- Design the eye that takes one hook of a four-leg chain sling on a lifting beam.
- It is welded to the beam's flat, vertical wall. The eye's centre is 78 mm out from the wall and 75 mm above its lower edge.
- Seen from the side, the leg leans 37° from vertical when short and 31° when long.
- Pull: 12.1 kN with the short leg, of which 11.7 kN runs up the slope and 2.9 kN toward the wall. The long leg pulls 11.1 kN.
- Hook bowl: up to 26 mm thick.
- A 10 mm brace, 58 mm long from the wall, will be welded to one face, 23 mm up the slope from the eye's centre.
- A magnet pad swings below: stay within 10 mm under the wall's lower edge.
- Outdoors, with daily hooking; 400 a year.

The short leg pulls hardest, so the lug is a flat plate set at that leg's 37°. The long leg then pulls 6° out of plane, about 1.2 kN sideways, which the brace helps to carry.

A 36 mm eye passes the 26 mm hook with room to swing. The nose has a 29 mm radius, leaving 11 mm round the eye. In 15 mm plate, less the bevels, two such strips give 12.1 kN / 322 mm² = 38 MPa.

The root runs 29 mm above and 92 mm below the eye's level. This 121 mm length brings bending at the wall down to about 27 MPa, and it ends 3 mm under the wall's lower edge, within the room above the pad. The outer edge slopes from a 20 mm heel to the nose, which drops idle steel.

S355 plate is laser-cut. The eye is then milled and bevelled 2 mm on both faces, so no cut edge bears on the hook.

The model, in CadQuery:

```python
"""Lug. x points away from the wall, y up the slope toward the top link of the sling."""

import math
import cadquery as cq

LUG_T = 15
LUG_REACH, LUG_NOSE_R, LUG_HOLE, LUG_BEVEL = 78, 29, 36, 2
LUG_ROOT, LUG_HEEL = 92, 20

eye, heel = cq.Vector(LUG_REACH, 0), cq.Vector(LUG_HEEL, -LUG_ROOT)
way = eye - heel
touch = math.atan2(way.y, way.x) - math.asin(LUG_NOSE_R / way.Length) - math.pi / 2
nose = eye + cq.Vector(math.cos(touch), math.sin(touch)) * LUG_NOSE_R

lug = (
    cq.Workplane("XY")
    .moveTo(nose.x, nose.y)
    .threePointArc((LUG_REACH + LUG_NOSE_R, 0), (LUG_REACH, LUG_NOSE_R))
    .lineTo(0, LUG_NOSE_R)
    .lineTo(0, -LUG_ROOT)
    .lineTo(heel.x, heel.y)
    .close()
    .moveTo(eye.x, eye.y)
    .circle(LUG_HOLE / 2)
    .extrude(LUG_T / 2, both=True)
    .edges("%CIRCLE")
    .filter(lambda e: e.IsClosed())
    .chamfer(LUG_BEVEL)
)

result = lug
```
